- Upper floor of a 190 g gyroscopic toy. It carries two cells, the motor and the top of the flywheel's spindle. Zero is the spindle's axis at the floor's top face; y runs rearward, z up.
- Below: a flywheel 79 mm across, its top at z -4.5, and a bush 9 mm across from z -4.5 to -1.5.
- Four posts from below at (±22.5, ±39): shoulders at z -11, spigots 5.7 x 2 mm, 4 mm pins down to them. They must centre the bush.
- 3 mm pegs enter at (±28.5, ±34.5), (±14.2, -44.2) and (±12.2, 44.2).
- Two AA cells, 13.5 to 14.5 x 50.5 mm, plus 3.5 mm for springs; changed by hand.
- A contact of 0.3 mm strip at each end of each cell, its pad up to z 10, its strap led inward. Each plus pad has a tongue 2.4 mm wide that leans back into the end wall.
- Two motor leads, 1.2 mm across, run rearward.
- Motor 25 long, 20 across, 15 over its flats, 6 mm boss, shaft down, 3.3 mN m. It must stay in with the cage off.
- Cage sleeves rest at (0, ±15.5, 11.5), pinned through.
- 2.2 mm screws at (±5.8, -22) for the front cover, and at (±10.2, 32.2) for the rear cover and the switch board, whose underside is at z 1.6.
- 200,000 a year.

Nearly everything in the toy meets this floor, so I make it one ABS injection moulding, with a plate 1.5 mm thick.

The cells lie head to tail in two bays whose facing walls stand 20 mm apart. The motor's flats face the bays, and its tower fits between. Four ribs set 14.95 mm apart grip the 15 mm flats, and two hooks reach 0.5 mm over the motor's end. Each bay has a clip that leaves 13.25 mm, so even a 13.5 mm cell snaps under it. The cells go in opposite ways and are changed by hand, so each bay's floor shows a cell's outline with +, - and 1.5 V, sunk 0.3 mm. The outline is 25 mm long, half a cell's length, and lies between the bay's two saddles: these would roof over the grooves of a longer one, which the mould couldn't form.

Clips and hooks are undercuts. Four blades of the mould rise through windows in the floor to form them, which saves slides; they lean at 3 degrees where steel shuts on steel. If the wall under each clip leaned outward as it rises, like the rest of the bay, it would catch the blade there by 0.1 mm on its way out. So that stretch of wall leans the other way, from 26.45 mm off the middle at the floor to 26.3 under the clip, and the window's outer edge lies at 26.45 too. This leaves the wall 1.15 mm thick at its foot.

The spigots enter slots 5.65 mm wide and 5.95 long that point at the spindle. They grip sideways and float lengthwise, so the bush stays central if this floor shrinks differently from the plate below.

CAD program (build123d, mm):

```python
"""Deck. Upper deck with both bays, the motor's tower and the upper halves of the posts; z = 0 is its top face."""

import math
from build123d import *

wall = 1.5
thin = 1.2
draft, shut_off = 0.6, 3  # degrees; the second on blades of the mould, where steel shuts on steel
root_r = 0.6  # fillet at the roots of walls, ribs and bosses
play = 0.1  # on each side of a moulded fit
lead_in = 0.3
grip = 0.05
post_x, post_y, post_d, post_h = 22.5, 39, 8, 11
spigot_d, spigot_h, spigot_float = 5.7, 2, 0.15  # pressed into radial slots in the deck's posts, which centres the bush
deck_r, wing_r = 45.5, 36
socket_d, socket_h, peg_d, web_w = 6.6, 3, 3, 3
guard_x, guard_y = 28.5, 34.5
foot_x, foot_y = 14.2, 44.2
rear_foot_x = 12.2  # the rear feet stand closer, so that the cage goes on one way only
feet = [(-foot_x, -foot_y), (foot_x, -foot_y), (rear_foot_x, foot_y), (-rear_foot_x, foot_y)]
pin_bore = 3.35
collar_bore = 4.15
cell_d = 14.3
bay_x, bay_w, bay_l, bay_wall = 18.8, 17.6, 57.4, 1.4
bay_side_h, bay_end_h, bay_corner, bay_gap = 11.5, 15, 4.5, 11.6
clip_l, clip_reach, clip_window_w = 11, 1.8, 3
clip_recess = 0.25  # how far the wall's foot stands back under the clip, to free the mould's blade
saddle_y, saddle_h = 15, 0.4
sign_x, sign_sink = 17.4, 0.3  # the cell drawn on each bay's floor
contact_t, pad_h, strap_h = 0.3, 10, 3  # the pads end 1.5 under the tops of the bays' side walls
ramp_w = 2.4
ramp_groove = 0.4
bay_in, bay_out = bay_x - bay_w / 2, bay_x + bay_w / 2
bay_stop = bay_l / 2 - bay_wall
contact_y = bay_stop - contact_t
clip_z = saddle_h + cell_d / 2 + 4.6
motor_d, motor_flats, motor_l = 20, 15, 25
motor_boss = 6
hook_w, hook_h, hook_reach, hook_gap = 4.4, 1.3, 0.5, 0.25  # two hooks hold it down
grip_rib_d, grip_rib_y, grip_rib_h = 1.2, 4.6, 11  # four ribs grip its flats
seat_h = 0.8
lead_d, lead_slot, lead_x, lead_z = 1.2, 1, 7, 10.2  # the motor's leads, and the slots that pinch them
tower_h, tower_foot, tower_neck = 18.5, 2.3, 1.5  # foot and neck: how far they stand out round the motor
sleeve_y, sleeve_d = 15.5, 7.8
sleeves = [(0, -sleeve_y), (0, sleeve_y)]
front_screw, rear_screw = (5.8, -22), (10.2, 32.2)
screw_pilot = 1.65
boss_d = 4.6
boss_drop = 1.8  # of the covers' bosses, under the deck
standoff_h = 1.6
upper_bush = (6, 9)
bush_l = 3
UP = (Align.CENTER, Align.CENTER, Align.MIN)
DOWN = (Align.CENTER, Align.CENTER, Align.MAX)


def lean(height, angle=draft):
    """How far a drafted wall leans over that height."""
    return abs(height) * math.tan(math.radians(angle))


def four(x, y):
    return [(sx * x, sy * y) for sx, sy in ((-1, -1), (1, -1), (1, 1), (-1, 1))]


def pair(x, y):
    return [(-x, y), (x, y)]


def peg(d, h):
    """A drafted round from z = 0 that narrows upward, or downward if h is negative."""
    return Solid.make_cone(d / 2, d / 2 - lean(h), abs(h), Plane(origin=(0, 0, 0), z_dir=(0, 0, math.copysign(1, h))))


def rooted(body):
    """A body that stands on z = 0, or hangs from it, with a fillet round its root."""
    box = body.bounding_box()
    hangs = box.center().Z < 0
    with BuildPart() as standing:
        with Locations((box.center().X, box.center().Y)):
            Box(box.size.X + 4 * root_r, box.size.Y + 4 * root_r, wall, align=UP if hangs else DOWN)
        add(body)
        floor = standing.faces().filter_by(Plane.XY).filter_by_position(Axis.Z, -0.01, 0.01).sort_by(lambda face: face.bounding_box().diagonal)[-1]
        fillet([edge for wire in floor.inner_wires() for edge in wire.edges()], root_r)
        split(bisect_by=Plane.XY, keep=Keep.BOTTOM if hangs else Keep.TOP)
    return standing.part


def turned(*points):
    """The solid of a half section (r, z), turned about z."""
    return Solid.revolve(Face(Wire.make_polygon([(r, 0, z) for r, z in points])), 360, Axis.Z)


def bore(d, mouth, end, through=False, drafted=False):
    """A core pin's hole from z = mouth to z = end, with a lead-in at its mouth, or at both ends if it runs through. Drafted, it is d at its end."""
    r, step = d / 2, math.copysign(lead_in, end - mouth)
    wide = r + drafted * lean(end - mouth)
    far = [(r, end - step), (r + lead_in, end)] if through else [(r, end)]
    return turned((0, mouth), (wide + lead_in, mouth), (wide, mouth + step), *far, (0, end))


def motor_outline(more=0.0):
    """The section of a 130 motor, grown all round."""
    with BuildSketch() as outline:
        Circle(motor_d / 2 + more)
        Rectangle(motor_flats + 2 * more, 2 * motor_d, mode=Mode.INTERSECT)
    return outline.sketch


clip_window_l = clip_l + 2 * lean(clip_z, shut_off)


def bay():
    """The right battery bay on z = 0: plus at the front, the spring at the rear."""
    inner_w, inner_out = bay_w - 2 * bay_wall, bay_out - bay_wall
    with BuildPart() as tray:
        with BuildSketch():
            with Locations((bay_x, 0)):
                RectangleRounded(bay_w, bay_l, 0.5)
        extrude(amount=bay_end_h, taper=draft)
        with BuildSketch(Plane.XZ):
            with Locations((bay_x, bay_end_h - bay_w)):
                RectangleRounded(bay_w + 0.1, 2 * bay_w, bay_corner)
        extrude(amount=bay_l, both=True, mode=Mode.INTERSECT)
        # The fillet round its root ends with the deck's wing
        add(rooted(tray.part), mode=Mode.REPLACE)
        with BuildSketch():
            Rectangle(2 * bay_out, 2 * deck_r)
            Circle(wing_r)
        extrude(amount=bay_end_h, mode=Mode.INTERSECT)
        with BuildPart(mode=Mode.SUBTRACT) as room:
            with BuildSketch():
                with Locations((bay_x, 0)):
                    Rectangle(inner_w, 2 * bay_stop)
            extrude(amount=bay_end_h, taper=-draft)
            fillet(room.edges().group_by(Axis.Z)[0].filter_by(Axis.Y), root_r)
        # The fillets inside stop short of the contacts' seats and of the clip's window
        with BuildSketch():
            with Locations((bay_x, 0)):
                Rectangle(inner_w, clip_window_l + 2 * thin)
            with Locations((bay_x, contact_y - play / 2 + contact_t / 2), (bay_x, play / 2 - contact_y - contact_t / 2)):
                Rectangle(inner_w, contact_t + play)
        extrude(amount=bay_side_h, taper=-draft, mode=Mode.SUBTRACT)
        with BuildSketch(Plane.XY.offset(bay_side_h)):
            with Locations((bay_x, 0)):
                Rectangle(2 * bay_w, 2 * (bay_stop + lean(bay_side_h)))
        extrude(amount=bay_end_h, taper=-draft, mode=Mode.SUBTRACT)
        # Tapered slits take the contacts' straps through the inner wall, which the tower replaces in the middle
        with BuildSketch(Plane.YZ.offset(bay_in - 1)):
            for s in (-1, 1):
                Polygon(*[(s * y, z) for y, z in ((contact_y - play, 0), (bay_stop, 0), (bay_stop + lean(bay_side_h), bay_side_h), (contact_y - 1, bay_side_h))][::s], align=None)
            Trapezoid(bay_gap, bay_side_h, 90 - draft, rotation=180, align=DOWN[1:])
        extrude(amount=bay_wall + 2, mode=Mode.SUBTRACT)
        # Ribs keep the contacts against the end walls
        for y, height in ((-(contact_y - play - thin / 2), strap_h), (contact_y - play - thin / 2, bay_side_h - 0.5)):
            with BuildSketch():
                with Locations((inner_out - 0.5, y)):
                    Rectangle(2.4, thin)
            extrude(amount=height, taper=draft)
        # A groove in the end wall hides the tip of the plus pad's tongue
        with BuildSketch(Plane.XY.offset(pad_h)):
            with Locations((bay_x, -bay_stop - lean(pad_h))):
                Rectangle(ramp_w + 4 * play, 2 * ramp_groove)
        extrude(amount=bay_end_h, taper=-draft, mode=Mode.SUBTRACT)
        # Under the clip a blade from below forms the wall, so this stretch leans the other way, and its ends lean with the blade's
        sections = []
        for z, outer in ((0, inner_out + clip_recess), (bay_side_h, inner_out + play)):
            half = clip_l / 2 + lean(clip_z - z, shut_off)
            sections.append(Face(Wire.make_polygon([(bay_x, -half, z), (outer, -half, z), (outer, half, z), (bay_x, half, z)])))
        loft(sections, mode=Mode.SUBTRACT)
        x, top = inner_out + lean(bay_side_h), clip_z + 0.7
        with BuildSketch(Plane.XZ):
            Polygon((x + 0.5, clip_z - 1.8), (x + 1, clip_z - 1.3), (x + 1, top), (x, top), (x - clip_reach, clip_z + 0.2), (x - clip_reach, clip_z - 0.25), (x, clip_z - 1.8), align=None)
        extrude(amount=clip_l / 2, both=True)
        with Locations((bay_x, saddle_y), (bay_x, -saddle_y)):
            Box(inner_w + 0.2, thin, saddle_h, align=UP)
    return tray.part


def clip_window():
    """The opening in the bay's floor through which the mould forms the underside of the clip."""
    return Solid.make_box(clip_window_w + clip_recess, clip_window_l, wall, Plane((bay_out - bay_wall - clip_window_w, -clip_window_l / 2, -wall)))


def cell_sign():
    """The cell drawn on the right bay's floor, with +, 1.5 V and -: its pip points to the front. It lies between the saddles, beside the clip's window."""
    with BuildPart() as sign:
        with BuildSketch(Plane(origin=(sign_x, 0, 0), x_dir=(0, 1, 0), z_dir=(0, 0, 1))):
            Rectangle(24, 9)
            Rectangle(22.8, 7.8, mode=Mode.SUBTRACT)
            with Locations((-12.5, 0)):
                Rectangle(1.4, 3)
            # Plus and minus
            with Locations((-8.5, 0), (8.5, 0)):
                Rectangle(4, 0.8)
            with Locations((-8.5, 0)):
                Rectangle(0.8, 4)
            # 1.5 V, drawn without a font
            Polygon((-4.4, -2), (-3.6, -2), (-3.6, 2), (-4.2, 2), (-5.2, 1.2), (-5.2, 0.4), (-4.4, 1), align=None)
            with Locations((-2.6, -1.6)):
                Rectangle(0.8, 0.8)
            Polygon((-1.6, -2), (0.8, -2), (0.8, 0.5), (-0.9, 0.5), (-0.9, 1.3), (0.8, 1.3), (0.8, 2), (-1.6, 2), (-1.6, -0.2), (0.1, -0.2), (0.1, -1.3), (-1.6, -1.3), align=None)
            Polygon((2, 2), (3.2, -2), (4, -2), (5.2, 2), (4.4, 2), (3.6, -0.8), (2.8, 2), align=None)
        extrude(amount=sign_sink, both=True)
    return sign.part


hook_catch, hook_nose, hook_x = seat_h + motor_l + play, motor_flats / 2 - hook_reach, motor_flats / 2 + hook_gap


def hook_section(z, inner, outer):
    """A level section of the right hook, or of the lane under it: both widen downward from the catch."""
    half = hook_w / 2 + (hook_catch - z) * lean(1, shut_off)
    return Face(Wire.make_polygon([(inner, -half, z), (outer, -half, z), (outer, half, z), (inner, half, z)]))


def hook_lane():
    """The lane under the right hook, down the tower's wall and through the floor, in which the mould forms the hook's catch."""
    tip = hook_nose - play
    window = hook_section(0, tip - lean(hook_catch, shut_off), hook_x + lean(hook_catch))
    with BuildPart() as lane:
        loft([window, hook_section(hook_catch, tip, hook_x)])
        extrude(window, -wall - bush_l, taper=-draft)
    return lane.part


def motor_hook():
    """The tapered tongue that rises from the tower's right flat and snaps over the motor's end; it bends by 1.5% as the motor goes in."""
    back, top = motor_flats / 2 + tower_neck - lean(tower_h - bay_side_h), hook_catch + hook_h
    with BuildPart() as hook:
        loft([hook_section(tower_h, 0, back), hook_section(top, 0, back - lean(top - tower_h))])
        with BuildSketch(Plane.XZ):
            face = [(hook_x, tower_h), (hook_x, hook_catch), (hook_nose, hook_catch), (hook_nose, hook_catch + 0.3), (hook_x + play, top)]
            Polygon((-1, tower_h), *face, (-1, top), align=None)
        extrude(amount=hook_w, both=True, mode=Mode.SUBTRACT)
    return hook.part


def spigot_slot():
    """A slot along x in the end of a post. It grips the spigot sideways, and lets it float where the two plates shrink unlike."""
    width = spigot_d - grip
    with BuildPart() as slot:
        with BuildSketch():
            SlotCenterToCenter(2 * spigot_float, width)
        extrude(amount=spigot_h + 0.2)
        with BuildSketch():
            SlotCenterToCenter(2 * spigot_float, width + 2 * lead_in)
        extrude(amount=lead_in, taper=45)
    return slot.part


def corner_webs():
    """The webs that tie each guard's socket to its post."""
    with BuildSketch() as webs:
        for (a, b), (c, d) in zip(four(post_x, post_y), four(guard_x, guard_y)):
            with Locations(Location(((a + c) / 2, (b + d) / 2), math.degrees(math.atan2(d - b, c - a)))):
                Rectangle(web_w, web_w)
    return webs.sketch


def sleeve_webs():
    """The webs between the motor's housing and the two sleeves of the top pins."""
    with BuildSketch() as webs:
        with GridLocations(0, motor_d / 2 + sleeve_y - wall, 1, 2):
            Rectangle(web_w, web_w)
    return webs.sketch


sockets = four(guard_x, guard_y) + feet
with BuildPart() as deck:
    with BuildSketch():
        Circle(deck_r)
        Rectangle(2 * bay_out, 2 * deck_r + 1, mode=Mode.INTERSECT)
        Circle(wing_r)
        with Locations(*sockets):
            Circle(socket_d / 2)
        with Locations(*four(post_x, post_y)):
            Circle(post_d / 2)
        add(corner_webs())
    extrude(amount=-wall)
    with Locations(*four(post_x, post_y)):
        add(peg(post_d, wall - post_h).translate((0, 0, -wall)))
    with Locations(*sockets):
        add(peg(socket_d, socket_h))
    fillet(deck.edges().group_by(Axis.Z)[-1], 0.4)
    chamfer(deck.edges().group_by(Axis.Z)[0], 0.2)
    # The posts are filleted into the plate as far as its rim
    with BuildPart():
        with Locations(*[(x, y, -wall) for x, y in four(post_x, post_y)]):
            add(rooted(peg(post_d, -wall)))
        Cylinder(deck_r, post_h, align=DOWN, mode=Mode.INTERSECT)
    with PolarLocations(0, 2):
        add(bay())
        add(clip_window(), mode=Mode.SUBTRACT)
        add(cell_sign(), mode=Mode.SUBTRACT)
    # Stepped tower, its foot tied to the bays and to the two posts of the top pins
    add(rooted(extrude(motor_outline(tower_foot), bay_side_h, taper=draft, mode=Mode.PRIVATE)))
    with BuildSketch():
        with Locations(*four(bay_in, (bay_gap + thin) / 2)):
            Rectangle(2, wall)
        add(sleeve_webs())
    extrude(amount=bay_side_h, taper=draft)
    extrude(Pos(0, 0, bay_side_h) * motor_outline(tower_neck), tower_h - bay_side_h, taper=draft)
    with Locations(*sleeves):
        add(rooted(peg(sleeve_d, bay_side_h)))
        add(bore(pin_bore, bay_side_h, -wall, drafted=True), mode=Mode.SUBTRACT)
    with BuildPart(mode=Mode.SUBTRACT) as room:
        extrude(motor_outline(play), tower_h, taper=-draft)
        fillet(room.edges().group_by(Axis.Z)[0], root_r)
    # Seat for the boss of a 130 motor
    add(peg(motor_boss + 2 * wall, seat_h))
    add(bore(motor_boss + play, seat_h, -wall), mode=Mode.SUBTRACT)
    # Boss for the spindle's upper bush, which is pressed in from below, up to the plate; the hooks' lanes leave two flats on it
    with Locations((0, 0, -wall)):
        add(rooted(peg(upper_bush[1] + 2 * wall, 2 * play - bush_l)))
        add(bore(upper_bush[1] - grip, 2 * play - bush_l, 0), mode=Mode.SUBTRACT)
    # Ribs and hooks keep the motor in the tower when the cage is off
    r = grip_rib_d / 2
    with Locations(*four((motor_flats - grip) / 2 + r, grip_rib_y)):
        add(turned((0, 0), (r, 0), (r, grip_rib_h - 1.5), (r / 3, grip_rib_h), (0, grip_rib_h)))
    with PolarLocations(0, 2):
        add(motor_hook())
        add(hook_lane(), mode=Mode.SUBTRACT)
    with Locations(*four(post_x, post_y)):
        add(bore(collar_bore, 0, spigot_h - post_h, drafted=True), mode=Mode.SUBTRACT)
    # The four slots point at the spindle, so the deck stays centred on it
    with Locations(*[Location((x, y, -post_h), math.degrees(math.atan2(y, x))) for x, y in four(post_x, post_y)]):
        add(spigot_slot(), mode=Mode.SUBTRACT)
    with Locations(*sockets):
        add(bore(peg_d + 2 * play, socket_h, -wall, through=True, drafted=True), mode=Mode.SUBTRACT)
    # Bosses for both covers' screws; the rear ones carry the board
    with Locations(*pair(*front_screw), *pair(*rear_screw)):
        add(rooted(peg(boss_d, standoff_h)))
        add(rooted(peg(boss_d, -boss_drop)).translate((0, 0, -wall)))
        add(bore(screw_pilot, standoff_h, -wall - boss_drop, drafted=True), mode=Mode.SUBTRACT)
    # Two slotted ribs pinch the motor's leads and keep a pull off its tags
    with BuildSketch():
        with Locations(*pair(lead_x, sleeve_y)):
            Rectangle(2 * (bay_in + 0.5 - lead_x), thin + play)
    for rib in extrude(amount=bay_side_h - play, taper=draft, mode=Mode.PRIVATE).solids():
        add(rooted(rib))
    with Locations(*[(x, y, lead_z - lead_d / 2) for x, y in pair(lead_x, sleeve_y)]):
        Box(lead_slot, 2 * thin, bay_side_h - lead_z + lead_d, align=UP, mode=Mode.SUBTRACT)

result = deck.part
```
